We need a sliding seat that passes a lever's push into two nested compression springs, 3,000 a year, greased, indoors.

Take the outer spring's end as zero, positive into the springs. The outer spring is 38 mm outside and 23 inside. The inner one is 21.5 outside and 13.5 inside, and starts at +8. Together they push with up to 4.62 kN. The distance to the seat at their far end shrinks to 121 mm, and that seat guides them for 40 mm.

An 8 mm plain screw shank runs through the middle; the seat slides 16 mm along it. Before assembly, a 12 mm sleeve on the shank holds the seat back against the springs. The lever has two round toes of 16 mm radius, 4 mm thick, with 16.6 mm between them. They touch at -5 and wander up to 2.5 mm off the axis. The surrounding bore is 40.6 mm.

Everything here is round about one axis, so the seat is turned from C45 bar and drilled 8.2 mm to slide on the shank.

The toes press on two lines 4 mm long. At 4.62 kN that is 578 N/mm on a 16 mm radius, a contact pressure near 1,150 MPa. Soft C45 would dent, so the pushed face is hardened. It is a 27 mm nose: the toes' far corners reach 12.6 mm from the axis, inside its 13.5 mm radius.

A 38 mm flange, 3.5 mm thick, carries the outer spring. A 22.4 mm step, 8 mm long, centres that spring and carries the inner one on its end. A 13 mm spigot then runs inside the inner spring to +56, to keep the long pair straight. At the shortest length it still stops 25 mm before the far guide.

The part in build123d (millimetres):

```python
"""Spring seat."""

import math
from build123d import *

PIVOT = (49, 2)
TOE = (21, -43.5)
TOE_R = 16
SPRING_X = -97.5
SPRING_D = 38
SPRING_L = 146.5
STEP_L = 8
SEAT_T = 3.5
STEP_D = 22.4
SPIGOT_D = 13
SEAT_L = 56
THRUST_NOSE = 27
ADJUSTER_D = 8


def corners(points):
    """A closed outline through (x, y) or (x, y, radius), as lines (a, b) and arcs (a, middle, b)."""
    turns = []
    for before, here, after in zip(points[-1:] + points[:-1], points, points[1:] + points[:1]):
        p = Vector(*here[:2])
        if len(here) == 2 or not here[2]:
            turns.append([p])
            continue
        u, v = (Vector(*before[:2]) - p).normalized(), (Vector(*after[:2]) - p).normalized()
        half = math.radians(u.get_angle(v)) / 2
        turns.append([p + u * (here[2] / math.tan(half)), p + (u + v).normalized() * (here[2] / math.sin(half) - here[2]), p + v * (here[2] / math.tan(half))])
    runs = [run for this, following in zip(turns, turns[1:] + turns[:1]) for run in (this, [this[-1], following[0]]) if (run[0] - run[-1]).length > 1e-6]
    return [tuple((p.X, p.Y) for p in run) for run in runs]


def drawn(runs, plane=Plane.XY):
    """The face inside a closed chain of lines and arcs."""
    edges = [Edge.make_line(*run) if len(run) == 2 else Edge.make_three_point_arc(*run) for run in runs]
    face = Face(Wire(edges))
    return plane * (face if face.normal_at().Z > 0 else -face)


def outline(points, plane=Plane.XY):
    return drawn(corners(points), plane)


def stepped(*steps):
    """The contour (radius, z) of a turned piece from its corners (diameter, z) or (diameter, z, chamfer)."""
    points = []
    for before, here, after in zip(steps[-1:] + steps[:-1], steps, steps[1:] + steps[:1]):
        p = Vector(here[0] / 2, here[1])
        points += [p + (Vector(q[0] / 2, q[1]) - p).normalized() * here[2] for q in (before, after)] if len(here) == 3 else [p]
    return [(p.X, p.Y) for p in points]


def section(contour):
    return outline(contour, Plane.XZ)


SEAT_X = SPRING_X + SPRING_L
THRUST_X = PIVOT[0] + TOE[0] - TOE_R
SEAT_BORE = ADJUSTER_D + 0.2
SEAT_FACE = SEAT_X - THRUST_X
SPRING_STEPS = [(SPRING_D, 0, 0.3), (STEP_D, 0), (STEP_D, STEP_L, 0.5), (SPIGOT_D, STEP_L)]
SEAT_CONTOUR = stepped((0, SEAT_FACE), (THRUST_NOSE, SEAT_FACE, 0.3), (THRUST_NOSE, -SEAT_T), (SPRING_D, -SEAT_T, 1), *SPRING_STEPS, (SPIGOT_D, SEAT_L, 1), (0, SEAT_L))

with BuildPart() as seat:
    revolve(section(SEAT_CONTOUR))
    Hole(SEAT_BORE / 2)

result = seat.part
```
